This nut draws a pulley onto the taper of a 22,000 rpm grinding spindle and keeps it there. Its seat is the floor of a recess in the pulley, 27 mm across and 21 mm deep, with a 21.6 mm taper bore in the middle. From that floor, the shaft's M12 × 1 thread runs from 1.5 to 11 mm, where the shaft ends. Tightening is to 30 N m, from behind, since the recess leaves no room for a spanner round the outside. The assembled rotor is trimmed to balance grade G1 at this end, so small weights must be addable from behind. Plan for 200 a year.

At 30 N m an M12 thread pulls with about 30 / (0.2 × 0.012) = 12,500 N. The nut is 26 mm across, nearly filling the recess, and bears on the ring from 21.6 to 25 mm. That is 124 mm², or about 100 N/mm², which suits tempered 42CrMo4.

A spanner cannot reach its sides, so the drive is an 8 mm hexagon socket from behind. The body is 21 mm long and ends flush with the pulley. The thread is 13 mm deep, 2 mm past the shaft's end, so the nut seats on the pulley and never on the shaft. The bore continues to 15 mm, and the socket opens into it, which lets the broach pass and clear its chips.

Four M3 holes, 6 mm deep on a 19 mm circle, take trim screws. Everything is symmetric about the axis. The nut is turned from bar, tapped and broached.

The part in OpenSCAD (millimetres):

```openscad
// Pulley nut.

$fn = 96;

EDGE = 0.5;  // chamfer on edges that are handled
DRILL_POINT = 118;
TRIMS = 4;
TRIM_ANGLE = 45;
END_TRIM_CIRCLE = 19;
TRIM_D = 3;
TRIM_PITCH = 0.5;
TRIM_TAP_DEPTH = 6;
TRIM_DRILL_DEPTH = 7.5;
TAPER_L = 24;
END_D = 12;
END_PITCH = 1;
PULLEY_L = 45;
END_NUT_D = 26;
END_NUT_L = PULLEY_L - TAPER_L;
END_NUT_HEX = 8;
END_NUT_TAP_DEPTH = 13;
END_NUT_DRILL_DEPTH = 15;
eps = 0.01;

// A cylinder with both rims chamfered.
module chamfered_cylinder(d, h, c) {
    rotate_extrude()
        polygon([[0, 0], [d / 2 - c, 0], [d / 2, c],
                 [d / 2, h - c], [d / 2 - c, h], [0, h]]);
}

// A drilled hole with its point, to be cut downward from z = 0.
module blind(d, depth) {
    point = d / 2 / tan(DRILL_POINT / 2);
    rotate_extrude()
        polygon([[0, eps], [0, -depth - point], [d / 2, -depth], [d / 2, eps]]);
}

// A blind tapped hole, to be cut downward from z = 0.
module tapped(d, pitch, tap_depth, drill_depth) {
    translate([0, 0, -tap_depth])
        cylinder(d = d, h = tap_depth + eps);
    blind(d - pitch, drill_depth);
}

difference() {
    chamfered_cylinder(END_NUT_D, END_NUT_L, EDGE);

    translate([0, 0, -eps]) {
        cylinder(d = END_D, h = END_NUT_TAP_DEPTH + eps);
        cylinder(d = END_D - END_PITCH, h = END_NUT_DRILL_DEPTH + eps);
        // hex socket, sized across flats
        cylinder(r = END_NUT_HEX / 2 / cos(30), h = END_NUT_L + 2 * eps, $fn = 6);
    }

    for (i = [0 : TRIMS - 1])
        rotate([0, 0, TRIM_ANGLE + i * 360 / TRIMS])
            translate([END_TRIM_CIRCLE / 2, 0, END_NUT_L])
                tapped(TRIM_D, TRIM_PITCH, TRIM_TAP_DEPTH, TRIM_DRILL_DEPTH);
}
```
